Stops spills on a worktop from running down round three cup seats to the motors and heater below. One design must suit both kinds of seat.
- Datum: each seat's vertical axis and the worktop's underside (mm).
- Heated seat (one): a metal ring with a flat top 4.5 below the worktop, 47 inside and 56 outside. The worktop's hole is 46.
- Stirred seats (two): a removable glass pot, 50 in diameter, passes through a 52 hole. It is lifted out by hand and put back for washing.
- The heated seat runs at 60 to 80 °C, with its heater at up to 90.
- Water, dilute acid and permanganate.
- 300 a year.

One ring has to seal endwise on the heated seat and radially on the glass pots. Closed-cell silicone sponge does both with little force, and it stands the heat. It is laser-cut from self-adhesive 6 mm sheet and stuck under the worktop, so it stays there when a pot is lifted out.

On the heated seat the 6 mm sponge is squeezed into a 4.5 mm gap, a quarter of its height. Its 47 mm bore matches the inside of the seat's flat top, so the full 4.5 mm width of that face seals.

On a pot the same 47 mm bore stretches over 50 mm of glass, 1.5 mm a side. That hugs the pot but lets a hand pull it out. The outside is 59 mm, which leaves 3.5 mm of glued width beyond the 52 mm hole.

The part in FreeCAD (millimetres):

```python
"""Seat seal. Lies on the heated seat, and hugs a stirred seat's pot. Its glued face is at z = 0, on the worktop's underside, and z points down."""

import FreeCAD as App
import Part
from FreeCAD import Vector

SPONGE_T, SPONGE_W = 6, 6  # closed-cell silicone sponge, stuck under the worktop and squeezed by a quarter on the heated seat
LINER_D = 50
SEAT_SEAL_D = LINER_D - SPONGE_W / 2

d = SEAT_SEAL_D + 2 * SPONGE_W
bore = SEAT_SEAL_D
length = SPONGE_T

sleeve = Part.makeCylinder(d / 2, length).cut(Part.makeCylinder(bore / 2, length))

result = sleeve
Part.show(result)
```
